- A grip frame on the bonnet of an underwater robot. The operator puts gloved fingers through it to raise the bonnet.
- Bonnet: 3 mm painted sheet with a window of 70 × 34 mm and 3 mm corners. Four 4.5 mm holes lie round it on 90 × 50 mm, centred on the window.
- Fixing from outside with M4 screws and nuts; nothing may stand up to catch a rope.
- Load: at most the bonnet's whole weight, 130 N, at one edge of the window.
- Wet, sandy and often knocked; paint would wear off here.
- Quantity: 40 a year.

The bonnet's 3 mm edge is thin to pull on, and the paint round the window would soon be gone. A frame of 304 stainless over it makes the grip 7 mm thick and takes the knocks, and it needs no coating.

It measures 110 × 70 × 4 mm with the bonnet's own 70 × 34 window, so the rim is 20 mm wide at the ends and 18 mm along the sides. That takes in all four screws.

The 4 mm thickness lets the M4 heads sink in flush: the countersink is 9.1 mm wide and 2.3 mm deep, which leaves 1.7 mm of straight hole under the head.

The blank is laser cut. The mill then takes a 1.5 mm chamfer round the window, where the fingers go in, and 2.5 mm round the outside, so that ropes slide over it. At 130 N the load is no concern.

The part in CadQuery (millimetres):

```python
"""Handle plate."""

import cadquery as cq

SIDES = (-1, 1)  # left, right
CLEAR = {3: 3.4, 4: 4.5, 5: 5.5, 6: 6.6, 8: 9, 10: 11, 12: 13.5, 16: 18}  # clearance holes

BEZEL_T = 4
BEZEL_CORNER, BEZEL_CHAMFERS = 3, (2.5, 1.5)  # the corners' radius; the chamfers round the outside and round the window
HANDLE = (110, 70)
HANDLE_WINDOW = (70, 34)
HANDLE_SCREWS = [(a * 45, b * 25) for a in SIDES for b in SIDES]


def rounded_block(size):
    return (
        cq.Workplane("XY")
        .box(*size, BEZEL_T, centered=(True, True, False))
        .edges("|Z")
        .fillet(BEZEL_CORNER)
    )


window_edges = cq.selectors.BoxSelector(
    (-HANDLE_WINDOW[0] / 2 - 1, -HANDLE_WINDOW[1] / 2 - 1, BEZEL_T - 1),
    (HANDLE_WINDOW[0] / 2 + 1, HANDLE_WINDOW[1] / 2 + 1, BEZEL_T + 1),
)

plate = (
    rounded_block(HANDLE)
    .faces(">Z")
    .edges()
    .chamfer(BEZEL_CHAMFERS[0])
    .cut(rounded_block(HANDLE_WINDOW))
    .faces(">Z")
    .edges(window_edges)
    .chamfer(BEZEL_CHAMFERS[1])
)

result = (
    plate.faces(">Z")
    .workplane(origin=(0, 0, BEZEL_T))
    .pushPoints(HANDLE_SCREWS)
    .cskHole(CLEAR[4], 9.1, 90)
)
```
